Inside a sealed camera pod, a camera of up to 300 g has to be held between the front plate and the back plate, whose inner faces are 162 mm apart. Measure from the lens axis and the front plate. The camera's underside is 32.5 mm below the axis, with M3 threads 55 and 100 mm back; its lens is up to 42 mm across. The front plate has M3 threads at ±28, 16 below the axis, and the back plate takes M4 screws from outside at ±12, 16 below. One of the two pods also has a wiper motor behind the front plate, with its shaft 29 across and 29 up and M1.6 screws 4.5 above and below it. Screw ports in the pod's corners leave 71 mm between them. The pod tilts, and kerbs treble the camera's weight. Yearly need: 200, one design for both pods.

The camera should come out with the front plate for service, so I make a tray that screws to that plate and reaches to the back. A trebled 300 g is only 9 N, and 1.5 mm 5052-H32 carries that easily. The tray is laser cut and bent four times.

It is 66 mm wide, which leaves 2.5 mm to the screw ports on each side. The front flange rises over the full height and has a 44 mm hole for the lens. The long floor turns up 12 mm at each side, so it doesn't drum or sag, with small reliefs where the bends would meet.

The tail flange is narrowed to 44 mm and holds two pressed-in M4 nuts, since the back plate's screws come in blind. That supports the tray at both ends, however the pod tilts.

The wiper motor's holes are cut in every tray, so one piece serves both pods.

CAD program (build123d, mm):

```python
"""Camera sled. A tray with turned-up sides, screwed to the face on y = 0 and to the pod's back."""

import math
from build123d import *

CLEAR = {1.6: 1.8, 2: 2.4, 2.5: 2.9, 3: 3.4, 4: 4.5, 5: 5.5, 6: 6.6, 8: 9.0}
CLINCH = {4: (5.4, 7.9), 5: (6.4, 8.7)}  # self-clinching nuts: hole and body
POD_FRONT, POD_BACK, FACE_T, BACK_T = -85, 90, 8, 5
SLED_T, SLED_W, SLED_Z, SLED_TOP, SLED_SIDE, SLED_RELIEF = 1.5, 66, -34, 36.5, 12, (8, 10)
SLED_TAIL_W = 44
SLED_TAIL_H = 26
SLED_TAIL_SCREWS = [(-12, -16), (12, -16)]
SLED_SCREWS, CAMERA_SCREWS = [(-28, -16), (28, -16)], [(0, 55), (0, 100)]
WIPER_AT = (29, 29)
X, Y, Z = Vector(1, 0, 0), Vector(0, 1, 0), Vector(0, 0, 1)


def at(point, z_dir=Z, x_dir=None):
    """A place: its origin, where its z points and, if it matters, where its x points."""
    z_dir = Vector(z_dir).normalized()
    x_dir = Vector(x_dir or (X if abs(z_dir.X) < 0.9 else Y))
    return Location(Plane(Vector(point), x_dir - z_dir * x_dir.dot(z_dir), z_dir))


def outline(points, plane=Plane.XY):
    """A face through (u, v) corners; a third number rounds that corner."""
    face = Face(Wire.make_polygon([p[:2] for p in points]))
    for u, v, r in (p for p in points if len(p) > 2):
        face = face.fillet_2d(r, [min(face.vertices(), key=lambda c: math.hypot(c.X - u, c.Y - v))])
    return plane * face


def prism(points, plane, start, end):
    return Solid.extrude(outline(points, plane.offset(start)), plane.z_dir * (end - start))


def rod(d, start, end):
    way = Vector(end) - Vector(start)
    return Solid.make_cylinder(d / 2, way.length, Plane(at(start, way)))


def drill(d, depth, points, into=-Z):
    add([rod(d, p, Vector(p) + into * depth) for p in points], mode=Mode.SUBTRACT)


def folded(path, t, r, plane=Plane.XY):
    """The section of bent sheet: path is its outer or inner face, the metal lies to the left of it, r is the inner radius."""
    points = [Vector(*p) for p in path]
    ways = [(b - a).normalized() for a, b in zip(points, points[1:])]
    left = [Z.cross(w) for w in ways]
    near, far = [tuple(path[0])], [tuple(points[0] + left[0] * t)[:2]]
    for k, p in enumerate(points[1:-1]):
        turns_left = ways[k].cross(ways[k + 1]).Z > 0
        q = p + (left[k] + left[k + 1]) * (t / (1 + left[k].dot(left[k + 1])))
        near.append((p.X, p.Y, r + t if turns_left else r))
        far.append((q.X, q.Y, r if turns_left else r + t))
    return outline([*near, tuple(path[-1]), tuple(points[-1] + left[-1] * t)[:2], *far[::-1]], plane)


POD_ROOM_Y = (POD_FRONT + FACE_T, POD_BACK - BACK_T)
SLED_L = POD_ROOM_Y[1] - POD_ROOM_Y[0]
SLED_PATH = [(0, SLED_TOP), (0, SLED_Z), (SLED_L, SLED_Z), (SLED_L, SLED_Z + SLED_TAIL_H)]
SLED_SECTION = [(-SLED_W / 2, SLED_Z + SLED_SIDE), (-SLED_W / 2, SLED_Z), (SLED_W / 2, SLED_Z), (SLED_W / 2, SLED_Z + SLED_SIDE)]
WIPER_SCREWS = [(WIPER_AT[0], WIPER_AT[1] + s * 4.5) for s in (-1, 1)]

half, (relief, side) = SLED_W / 2, SLED_RELIEF
with BuildPart() as sled:
    extrude(folded(SLED_PATH, SLED_T, SLED_T, Plane.YZ), amount=half, both=True)
    for s in (-1, 1):
        add(prism([(s * x, y) for x, y in ((half, relief), (half - 4, relief), (half - 4, SLED_L - side), (SLED_TAIL_W / 2, SLED_L - 4), (SLED_TAIL_W / 2, SLED_L), (half, SLED_L))], Plane.XY, SLED_Z, 0), mode=Mode.SUBTRACT)
    extrude(folded(SLED_SECTION, SLED_T, SLED_T, Plane.XZ.offset(-side)), amount=SLED_L - 2 * side, dir=Y)
    drill(CLINCH[4][0], SLED_T, [(x, SLED_L, z) for x, z in SLED_TAIL_SCREWS], -Y)
    drill(44, SLED_T, [(0, 0, 0)], Y)
    drill(CLEAR[3], SLED_T, [(x, 0, z) for x, z in SLED_SCREWS], Y)
    drill(4.2, SLED_T, [(WIPER_AT[0], 0, WIPER_AT[1])], Y)
    drill(CLEAR[1.6], SLED_T, [(x, 0, z) for x, z in WIPER_SCREWS], Y)
    drill(CLEAR[3], SLED_T, [(x, y, SLED_Z) for x, y in CAMERA_SCREWS], Z)

result = sled.part
```
